A grey arm behind the front window of an outdoor circuit breaker swings through 45° between closed and open, and its end needs a bright round mark that can be told from the arm at a glance. The mark sits in a 10 mm hole through the arm's 9.53 mm plate, whose end is 26 mm across, and it has 44 mm of free depth in front of the plate. It carries no outside load, but must stay put through 10,000 jolting operations in damp air; the yearly need is 600.

The mark is a headed stud, turned and parted off in one chucking from C45. Its zinc plating resists damp, but outdoors it weathers to a dull grey, which is hard to tell from the grey arm. The whole 20 mm face of the head is therefore painted yellow, over a primer made for zinc, since paint alone would soon peel off the plating. It is painted once the stud is pressed in, so that the press can't mark the paint and none gets on the seat.

The head is 20 mm across, so it shows well and still lies within the 26 mm end of the arm. A 12 mm neck holds it 6 mm in front of the plate, where it reads as a separate disc. The head itself is 3 mm thick, so the stud stands only 9 mm proud.

The seat is turned to measure 10.03 mm once plated, and pressed into the 10 mm hole, which needs no nut that jolts could loosen. It has a slight lead at its end to start it straight. The neck's shoulder stops it at the right depth. The seat is 9.03 mm long and ends 0.5 mm inside the plate.

CAD program (FreeCAD, mm):

```python
"""Indicator pin."""

import FreeCAD as App
import Part
from FreeCAD import Vector

PLATE_10 = 9.53
TIGHT = 0.03
EDGE = 0.5  # chamfer of a machined edge
FLAG_SEAT = 10
PIN_D = 12


def section(*corners):
    """Half a round piece: corners (radius, z), to be revolved about z."""
    points = [Vector(r, 0, z) for r, z in corners]
    return Part.Face(Part.makePolygon(points + points[:1]))


seat = FLAG_SEAT
seat_l = PLATE_10 - 0.5
journal = PIN_D
journal_l = 6
head = 20  # its face is painted yellow once the stud is pressed in
head_h = 3

s, j, top = (seat + TIGHT) / 2, journal / 2, journal_l + head_h
stud = section(
    (0, -seat_l), (s - 0.2, -seat_l), (s, 0.6 - seat_l), (s, 0), (j, 0), (j, journal_l),
    (head / 2, journal_l), (head / 2, top - EDGE), (head / 2 - EDGE, top), (0, top),
).revolve(Vector(0, 0, 0), Vector(0, 0, 1), 360)

result = stud
Part.show(result)
```
